The oil tank of a hydraulic machine has a round opening in its rear wall, through which a fitter cleans it and changes the suction strainer. This part shuts the opening.

- Opening: 240 mm, in a flat, upright steel wall 8 mm thick.
- The wall has eight M8 threads, evenly spaced on a 272 mm circle.
- A flat rubber ring, 2 mm thick and 240 to 300 mm across, lies between wall and part.
- The 210 L of mineral oil stand up to 115 mm above the opening's centre. There is no other pressure.
- The wall is free for 180 mm round the centre.
- It comes off only for service, with the tank drained. Outside there is oil mist and water spray.
- 120 are needed a year.

Oil hardly loads this cover. The mean head over the opening is 0.115 m, or about 0.98 kPa, and on 0.045 m² that is 44 N. What matters is an even squeeze on the rubber ring.

A flat disc does that. It is 300 mm across, like the ring, and so covers the full 30 mm of sealing width. Eight 9 mm holes on the 272 mm circle give M8 bolts 1 mm of play. The bolts stand 107 mm apart along the circle, near the middle of the ring's width, so they press on both sides of their holes.

The disc is 8 mm S235, as thick as the wall. That keeps it nearly flat between the bolts, which hold in 8 mm of thread.

Those threads go right through the wall, and all but the top one lie below the oil's surface. The rubber ring doesn't shut this way out: with bare threads, oil would creep along them, through the 9 mm holes and out under the bolt heads. So the bolts are set in oil-proof thread sealant of medium strength, which a spanner still undoes. Each time the cover goes on, the fitter cleans and dries the threads, puts on fresh sealant and lets it cure before the tank is filled.

Laser cutting makes outline and holes in one pass, with no bend or weld that could warp the sealing face.

CAD program (OpenSCAD, mm):

```openscad
// Manhole cover.

$fn = 192;

CLEAR_M8 = 9;
WALL_T = 8;
MANHOLE_RIM = 300;
MANHOLE_CIRCLE = 272;
eps = 0.01;

// Puts its children at count places on a circle of diameter d.
module ring(d, count, start = 45) {
    for (k = [0 : count - 1])
        rotate([0, 0, start + 360 * k / count])
            translate([d / 2, 0, 0])
                children();
}

// A round from z0 to z1.
module boss(d, z0, z1) {
    translate([0, 0, z0])
        cylinder(d = d, h = z1 - z0);
}

difference() {
    boss(MANHOLE_RIM, 0, WALL_T);
    ring(MANHOLE_CIRCLE, 8)  // for bolts set in oil-proof thread sealant
        boss(CLEAR_M8, -eps, WALL_T + eps);
}
```
